A single-use cassette holds tumour cells back from blood. This is its body. A thin clear film will be bonded to its flat underside. Datum: the centre of the underside; x across, y along.

- Outline: it lies in a 25.9 × 75.9 pocket, and must also fit a 76 × 26 slide holder.
- Height: the pocket is 1.7 deep and the film 0.2 thick. The body's top must lie flush with the pocket's rim, as this sets the squeeze of the port seals.
- A 2.5 mm pin in the pocket at x 8.5, y 34.5 must let it in one way only.
- Ports: on top, at x 0, y ±30.5. A 5.4 mm seal presses round each.
- All blood must cross a gap of 6.5 µm over the film, approached gradually. 99 mbar drives it.
- The film must not sag and open the gap.
- Held cells are flushed out backwards with 210 µL, which also has to clear 80 µL of line.
- Cells are viewed through it.
- 100 a year with new instruments, and one more for each run.

Steps of 10 µm are too fine to mill piece by piece, so they are made once, in an electroformed nickel insert, and moulded in clear polycarbonate. All relief is on the underside, and the sides have 1° of draft. The body is 25.5 × 75.5 and 1.5 thick, with a 3 mm notch at one corner for the pin.

A ridge snakes from wall to wall at 1.5 mm pitch and parts inlet from outlet, so all blood must cross it. Its crest is 0.2 wide and 6.5 µm over the film. Six steps lead down to channels 0.107 deep.

A 0.3 mm rib in each channel reaches the film and is bonded to it, which holds the gap. An island near each port supports the film there.

The chamber holds at most 832 mm² × 0.107 = 89 µL, so with the line 169 of the 210 µL are needed. A groove round the chamber and three corner pockets complete the face.

The part in CadQuery (millimetres):

```python
"""Cassette body. Its chamber faces down. Blood climbs the ridge's steps and passes the last gap; a rib in each channel is bonded to the film and holds that gap."""

import cadquery as cq

SIDES = (1, -1)
CASSETTE = (25.5, 75.5)
CASSETTE_T = 1.5
CASSETTE_PORTS = (-30.5, 30.5)
KEY_NOTCH = 3
KEY_NOTCH_AT = (8.5, 34.5)
RIDGE_PITCH, RIDGE_HALF, RIDGE_RUNS, RIB_W = 1.5, 19, 11, 0.3
CHAMBER_HALF = RIDGE_PITCH * (RIDGE_RUNS - 1) / 2
CELL_GAP, RISERS, TREADS = 0.0065, (0.01, 0.01, 0.02, 0.02, 0.02, 0.02), (0.2, 0.32, 0.42, 0.5, 0.56, 0.6)  # from the top step down; a tread is the ridge's width at that step
CHANNELS = [(RIDGE_PITCH * (k + 0.5) - CHAMBER_HALF, (-1) ** k) for k in range(RIDGE_RUNS - 1)]  # x, and the end at which each is closed
MOAT, MOAT_DEPTH = (2.4, 3.2), 0.3  # a groove round the chamber, from and to this far outside it
ISLAND, ISLAND_Y = (5.5, 3.6), 25  # holds the film up between each port and the ridge
CORNER_POCKETS, CORNER_POCKET = [(x, y) for x in (-9.5, 9.5) for y in (-34.5, 34.5) if x < 0 or y < 0], 2.8


def cassette_outline():
    return (
        cq.Sketch()
        .rect(*CASSETTE)
        .vertices()
        .fillet(2.5)
        .reset()
        .push([(KEY_NOTCH_AT[0], KEY_NOTCH_AT[1] + 3)])
        .slot(6, KEY_NOTCH, angle=90, mode="s")
        .reset()
    )


def cassette_blank():
    return cq.Workplane("XY").placeSketch(cassette_outline()).extrude(CASSETTE_T, taper=1)


def ridge(width, height):
    """It snakes from wall to wall, and so parts the inlet from the outlet."""
    half = width / 2
    snake = cq.Workplane("XY").moveTo(-CHAMBER_HALF - half, -RIDGE_HALF)
    # up one side of the ridge, and back along the other
    for side in SIDES:
        for x, end in CHANNELS[::side]:
            r = RIDGE_PITCH / 2 + side * end * half
            snake = snake.lineTo(x - side * r, end * RIDGE_HALF).threePointArc(
                (x, end * (RIDGE_HALF + r)), (x + side * r, end * RIDGE_HALF)
            )
        snake = snake.lineTo(side * (CHAMBER_HALF - half), side * RIDGE_HALF)
        if side > 0:
            snake = snake.lineTo(CHAMBER_HALF + half, RIDGE_HALF)
    return snake.close().extrude(height)


tip, shoulder = CASSETTE_PORTS[1] + 3, RIDGE_HALF + 3
hexagon = cq.Wire.makePolygon(
    [
        cq.Vector(x, y, 0)
        for x, y in (
            (0, -tip),
            (CHAMBER_HALF, -shoulder),
            (CHAMBER_HALF, shoulder),
            (0, tip),
            (-CHAMBER_HALF, shoulder),
            (-CHAMBER_HALF, -shoulder),
        )
    ],
    close=True,
)
plan = hexagon.fillet2D(2, hexagon.Vertices())

chamber = (
    cq.Sketch()
    .face(plan)
    .push([(x, -1.2 * end) for x, end in CHANNELS])
    .slot(2 * RIDGE_HALF + 1.4, RIB_W, angle=90, mode="s")
    .reset()
    .push([(0, s * ISLAND_Y) for s in SIDES])
    .slot(ISLAND[0] - ISLAND[1], ISLAND[1], angle=90, mode="s")
    .reset()
)


def plan_block(out, taper):
    return cq.Workplane(obj=plan).toPending().offset2D(out).extrude(MOAT_DEPTH, taper=taper)


body = cassette_blank().cut(plan_block(MOAT[1], 5)).union(plan_block(MOAT[0], -5))

pockets = (
    cq.Workplane("XY")
    .pushPoints(CORNER_POCKETS)
    .rect(CORNER_POCKET, CORNER_POCKET)
    .extrude(MOAT_DEPTH, taper=5)
)
body = body.cut(pockets)

body = body.cut(cq.Workplane("XY").placeSketch(chamber).extrude(CELL_GAP))
for step, width in enumerate(TREADS, 1):
    depth = CELL_GAP + sum(RISERS[:step])
    body = body.cut(cq.Workplane("XY").placeSketch(chamber).extrude(depth).cut(ridge(width, depth)))

ports = cq.Workplane("XY").pushPoints([(0, y) for y in CASSETTE_PORTS]).circle(0.5).extrude(CASSETTE_T)
result = body.cut(ports)
```
